Larger half of a compound gear in a small servo. It must turn with a hardened steel pinion of 11 teeth, module 0.3, profile shift 0.55. At its lower end those teeth are turned down to 3.6 mm across, up to a shoulder 0.8 mm from the end.

The wheel is driven at 6.45 mm centres by a hardened pinion of 8 teeth, module 0.3, shift 0.45, for a ratio of 4.375. With the compound gear's lower end as datum, the driving teeth lie from 0.1 to 1.15. The deck is 0.05 below the datum, and another wheel passes at 1.15. The side walls are 11.2 mm apart.

At motor stall the tooth force is 9.6 N and the torque 50 mN·m. Grease lubricated; 30,000 a year.

Eight teeth at 4.375 call for 35. A profile shift of −0.45 fits them to the 6.45 centres and keeps the tip diameter at 10.78, which leaves 0.2 to each side wall.

The wheel is 0.7 thick. It sits against the pinion's shoulder, 0.35 under the next wheel and just clear of the pinion's lower end. On that narrow face, 9.6 N gives about 1,250 MPa of contact stress, so it is hobbed in 16MnCr5 and case-hardened like its mate.

The bore passes the torque. A 3.1 hole is broached with eleven keyways, one for each turned-down tooth of the pinion, out to 3.58. On the 3.6 seat that is a light press, which holds the wheel in place, while the keys carry the 50 mN·m.

The part in CadQuery (millimetres):

```python
"""Wheel 2. Its lower face is at z = 0, which is 0.1 above the compound gear's lower end."""

import math
import cadquery as cq


class Gear:
    def __init__(self, module, teeth, shift, tip, backlash=0.015):
        self.module = module
        self.teeth = teeth
        self.shift = shift
        self.tip = tip
        self.backlash = backlash


class CompoundGear:
    def __init__(self, pinion, wheel, seat_d, wheel_w):
        self.pinion = pinion
        self.wheel = wheel
        self.seat_d = seat_d
        self.wheel_w = wheel_w


PRESSURE_ANGLE = 20
SECOND_WHEEL = Gear(0.3, 35, -0.45, 10.78, 0.03)
MIDDLE_PINION = Gear(0.3, 11, 0.55, 4.19)
GEAR_2 = CompoundGear(MIDDLE_PINION, SECOND_WHEEL, seat_d=3.6, wheel_w=0.7)
SEAT_PRESS = 0.02


def polar(radius, degrees):
    return radius * math.cos(math.radians(degrees)), radius * math.sin(math.radians(degrees))


def root_radius(gear):
    return gear.module * (gear.teeth / 2 - 1.25 + gear.shift)


def base_radius(gear):
    return gear.module * gear.teeth / 2 * math.cos(math.radians(PRESSURE_ANGLE))


def half_tooth(gear, radius):
    """Half the angle that an involute tooth fills at this radius, in degrees."""
    pitch, here = math.radians(PRESSURE_ANGLE), math.acos(min(1, base_radius(gear) / radius))
    thickness = gear.module * (math.pi / 2 + 2 * gear.shift * math.tan(pitch)) - gear.backlash
    return math.degrees(thickness / (gear.module * gear.teeth) + math.tan(pitch) - pitch - math.tan(here) + here)


def teeth(gear):
    """A spur gear's outline, with a tooth on +x."""
    root, tip, step = root_radius(gear), gear.tip / 2, 360 / gear.teeth
    foot = max(root, base_radius(gear))
    middle = (foot + tip) / 2
    at_foot, at_middle, at_tip = (half_tooth(gear, r) for r in (foot, middle, tip))
    outline = cq.Workplane("XY").moveTo(*polar(root, -at_foot))
    for k in range(gear.teeth):
        a = k * step
        if foot > root:
            outline = outline.lineTo(*polar(foot, a - at_foot))
        outline = (
            outline.threePointArc(polar(middle, a - at_middle), polar(tip, a - at_tip))
            .threePointArc(polar(tip, a), polar(tip, a + at_tip))
            .threePointArc(polar(middle, a + at_middle), polar(foot, a + at_foot))
        )
        if foot > root:
            outline = outline.lineTo(*polar(root, a + at_foot))
        outline = outline.threePointArc(polar(root, a + step / 2), polar(root, a + step - at_foot))
    return outline.close()


def wheel_pilot(gear):
    """The drilled hole that the broach starts from."""
    return round(2 * root_radius(gear.pinion) + 0.25, 1)


def wheel_keyways(gear):
    """The corners of the broached bore: one keyway for each turned-down tooth of the pinion."""
    inner, outer = wheel_pilot(gear) / 2 + 0.02, (gear.seat_d - SEAT_PRESS) / 2
    half_width = max(r * math.sin(math.radians(half_tooth(gear.pinion, r))) for r in (inner, (inner + outer) / 2, outer))
    at_inner, at_outer = (math.degrees(math.asin(half_width / r)) for r in (inner, outer))
    corners = ((inner, -at_inner), (outer, -at_outer), (outer, 0), (outer, at_outer), (inner, at_inner))
    return [polar(r, a + k * 360 / gear.pinion.teeth) for k in range(gear.pinion.teeth) for r, a in corners]


gear = GEAR_2

bore = cq.Workplane("XY").polyline(wheel_keyways(gear)).close().extrude(gear.wheel_w)
result = teeth(gear.wheel).extrude(gear.wheel_w).cut(bore)
```
